First wheel of a toy's spring motor. It takes the spring's torque from the barrel and drives the train.

- Datum: the arbor's axis. The wheel is free on the arbor, 4.8 mm in diameter: the arbor turns in it while the toy is being wound, and the wheel turns on the standing arbor while the toy runs.
- Drives a pinion of 8 teeth, module 0.6, profile shift +0.3, with 14.4 mm between centres and a step-up of 5. The pinion's teeth are 2.7 mm long.
- Barrel: a cup with a wall from 9.3 to 9.76 mm radius. Four tabs, 3 mm wide and 90° apart, stand up from its rim and can be riveted over.
- Another pinion turns 1.76 mm in front of the barrel's rim; the wheel and the riveted tabs must fit between.
- Torque: 17 N mm fully wound. If a hand winds on while the output is held, 0.34 N m.
- About 7 turns a minute, lightly oiled.
- Yearly need: 100,000.

The overwinding hand sizes this wheel, not the spring. A step-up of 5 on 8 teeth means 40 teeth at module 0.6, a pitch radius of 12 mm, so 0.34 N m puts 28 N on one tooth.

- **Material:** S355 steel strip, 1.21 mm thick. The tooth's foot is 0.97 mm wide and sees 6 × 28 × 1.14 / (1.21 × 0.97²) = 170 MPa, about half the yield stress.
- **Teeth:** shifted by −0.3 to match the pinion and keep the 14.4 mm centres. They have 0.14 mm of backlash and round roots, which spare both the tooth and the blanking punch.
- **Bore:** 4.92 mm, running directly on the arbor.
- **Slots:** four, 3.1 mm wide, for the barrel's tabs. The tabs are only 0.46 mm thick, but each slot is 1.28 mm across, widened inward, so that its punch is no thinner than the strip.

The part in CadQuery (millimetres):

```python
"""Main wheel."""

from math import acos, cos, degrees, pi, radians, sin, tan
import cadquery as cq

STEEL = 0.46
MAIN_MODULE = 0.6
SHIFT = 0.3
BACKLASH = 0.14
MAIN_TEETH = 40
RUN = 0.12
ARBOR_D = 4.8
MAIN_T = 1.21
BARREL_R = 9.3
BARREL_TABS = (0, 90, 180, 270)
BARREL_TAB_W = 3


def polar(radius, angle):
    return radius * cos(radians(angle)), radius * sin(radians(angle))


def gear(sheet, module, teeth, shift, backlash=0):
    """The outline of a 20 degree involute gear, with a tooth on +x."""
    pitch, pressure = module * teeth / 2, radians(20)
    base, tip, root = pitch * cos(pressure), pitch + module * (1 + shift), pitch - module * (1.25 - shift)
    start = max(base, root)
    flank = (start + tip) / 2

    def half(radius):
        roll = acos(min(base / radius, 1))
        thick = module * (pi / 2 + 2 * shift * tan(pressure)) - backlash
        return degrees(thick / 2 / pitch + tan(pressure) - pressure - tan(roll) + roll)

    outline = sheet.moveTo(*polar(start, -half(start)))
    for middle in (360 * k / teeth for k in range(teeth)):
        far = middle + 360 / teeth - half(start)
        outline = (
            outline.threePointArc(polar(flank, middle - half(flank)), polar(tip, middle - half(tip)))
            .lineTo(*polar(tip, middle + half(tip)))
            .threePointArc(polar(flank, middle + half(flank)), polar(start, middle + half(start)))
            .threePointArc(polar(root, middle + 180 / teeth), polar(start, far))
        )
    return outline.close()


def rim_patch(sheet, inner, outer, width, thickness, angle):
    """A piece of a ring about z, of that width at the barrel's wall."""
    span = degrees(width / BARREL_R)
    low, high = angle - span / 2, angle + span / 2
    return (
        sheet.moveTo(*polar(inner, low))
        .lineTo(*polar(outer, low))
        .threePointArc(polar(outer, angle), polar(outer, high))
        .lineTo(*polar(inner, high))
        .threePointArc(polar(inner, angle), polar(inner, low))
        .close()
        .extrude(thickness)
    )


def make_main_wheel():
    """Loose on the arbor; the barrel's tabs are swaged in its four slots."""
    sheet = cq.Workplane("XY", origin=(0, 0, -MAIN_T))
    wheel = gear(sheet, MAIN_MODULE, MAIN_TEETH, -SHIFT, BACKLASH).extrude(MAIN_T)
    wheel = wheel.cut(sheet.circle((ARBOR_D + RUN) / 2).extrude(MAIN_T))
    for angle in BARREL_TABS:
        wheel = wheel.cut(
            rim_patch(sheet, BARREL_R + STEEL - MAIN_T - 0.02, BARREL_R + STEEL + 0.05, BARREL_TAB_W + 0.1, MAIN_T, angle)
        )
    return wheel


result = make_main_wheel()
```
